On a travelling carriage, this piece holds the moving end of an energy chain. Take as datum the midpoint between the two screws of the chain's end bracket. That bracket is 226 wide, 56 long and 6 thick, with 6.6 mm holes 104 either side of the datum.

A boom of 50 mm square tube comes in from the left beneath you, centred on the screw line, and ends 85 right of the datum. The cables leave the chain rearward and turn left. They are tied to a steel strip, 24 wide and 10 thick, which starts at your left edge with its centreline 130 behind the screws and its underside level with yours.

The chain pulls or pushes up to 500 N along the track, 32 above your top face. Indoors; 40 a year.

A flat plate does all of this: the boom is welded under it, the strip to its edge, and the chain's bracket is screwed on top. It is laser cut from 8 mm S235, 230 by 210.

The width takes the 226 mm bracket with 2 mm to spare at each side. The plate reaches 60 in front of the screw line and 150 behind it, because the tie strip ends 142 back and needs an edge to be welded to.

Two M6 threads at ±104 go right through the plate. An M6 × 12 screw leaves 6 mm in the thread after the bracket, so it ends inside the plate and does not touch the boom below the left hole. The chain's 500 N, 40 mm above the boom's weld, is only 20 N m on it. Corners are rounded to 8.

CAD program (build123d, mm):

```python
"""Chain shelf."""

import math
from collections import namedtuple
from functools import cache
from build123d import *

RIGHT = (1, 0, 0)
BACK = (0, 1, 0)
DOWN = (0, 0, -1)
PITCH = {3: 0.5, 4: 0.7, 5: 0.8, 6: 1, 8: 1.25, 10: 1.5, 12: 1.75, 16: 2, 18: 1, 20: 2.5}
Holes = namedtuple("Holes", "spots way d depth screw thread seat reamed", defaults=(0, 0, None, False))


def tapped(spots, way, screw, length, through=False):
    return Holes(spots, way, round(screw - PITCH[screw], 1), length if through else length + 3 * PITCH[screw], screw, length)


def row(count, pitch):
    return [pitch * (k - (count - 1) / 2) for k in range(count)]


def grid(us, vs):
    return [(u, v) for u in us for v in vs]


def at_z(z, spots):
    return [(u, v, z) for u, v in spots]


def oblong(u0, u1, v0, v1, radius=0):
    return [(u0, v0, radius), (u1, v0, radius), (u1, v1, radius), (u0, v1, radius)]


SHELF_PLATE, SHELF = 8, oblong(-115, 115, -60, 150, 8)
SHELF_SPOTS = grid(row(2, 208), [0])
SHELF_HOLES = tapped(at_z(SHELF_PLATE, SHELF_SPOTS), DOWN, 6, SHELF_PLATE, through=True)


def on(origin, way, across=None):
    """The plane through origin that faces that way."""
    way = Vector(way)
    return Plane(origin, across or (BACK if abs(way.X) > 0.9 else RIGHT), way)


def rounded_path(points, closed=True):
    """Lines through (u, v) or (u, v, corner radius)."""
    corners = []
    for k, p in enumerate(points):
        here = Vector(*p[:2])
        if len(p) < 3 or not p[2]:
            corners.append((here, None, here))
            continue
        a, b = ((Vector(*q[:2]) - here).normalized() for q in (points[k - 1], points[(k + 1) % len(points)]))
        half = math.acos(a.dot(b)) / 2
        corners.append((here + a * (p[2] / math.tan(half)), here + (a + b).normalized() * (p[2] / math.sin(half) - p[2]), here + b * (p[2] / math.tan(half))))
    edges = []
    for k, (start, middle, end) in enumerate(corners):
        if middle is not None:
            edges.append(Edge.make_three_point_arc(start, middle, end))
        onward = corners[(k + 1) % len(corners)][0]
        if (closed or k < len(corners) - 1) and (onward - end).length > 1e-6:
            edges.append(Edge.make_line(end, onward))
    return edges


def outline(points, plane=Plane.XY):
    return plane * Face(Wire(rounded_path(points)))


def slab(sketch, plane, start, end, mode=Mode.ADD):
    """Extrudes a sketch, or an outline's points, between two heights over the plane."""
    face = plane.offset(start) * (sketch if isinstance(sketch, Face) else outline(sketch))
    return extrude(face, end - start, dir=plane.z_dir, mode=mode)


ALONG_Z = Plane.XY


def bore(*sets):
    """Drills, taps and counterbores sets of holes."""
    tools = []
    for holes in sets:
        r, wide = holes.d / 2, holes.screw / 2
        side = [(r, 0), (r, holes.depth), (0, holes.depth)]
        if holes.thread == holes.depth:
            side = [(wide, 0), (wide, holes.depth), (0, holes.depth)]
        elif holes.thread:
            side = [(wide, 0), (wide, holes.thread), (r, holes.thread), (r, holes.depth), (0, holes.depth + 0.6 * r)]
        if holes.seat:
            side = [(holes.seat[0] / 2, 0), (holes.seat[0] / 2, holes.seat[1]), (side[0][0], holes.seat[1]), *side[1:]]
        tool = Solid.revolve(outline([(0, 0), *side], Plane.XZ), 360, Axis.Z)
        tools += [tool.moved(on(spot, holes.way).location) for spot in holes.spots]
    if tools:
        add(tools, mode=Mode.SUBTRACT)


def plate(points, thick, *holes):
    with BuildPart() as piece:
        slab(points, ALONG_Z, 0, thick)
        bore(*holes)
    return piece.part


@cache
def make_chain_shelf():
    return plate(SHELF, SHELF_PLATE, SHELF_HOLES)


result = make_chain_shelf()
```
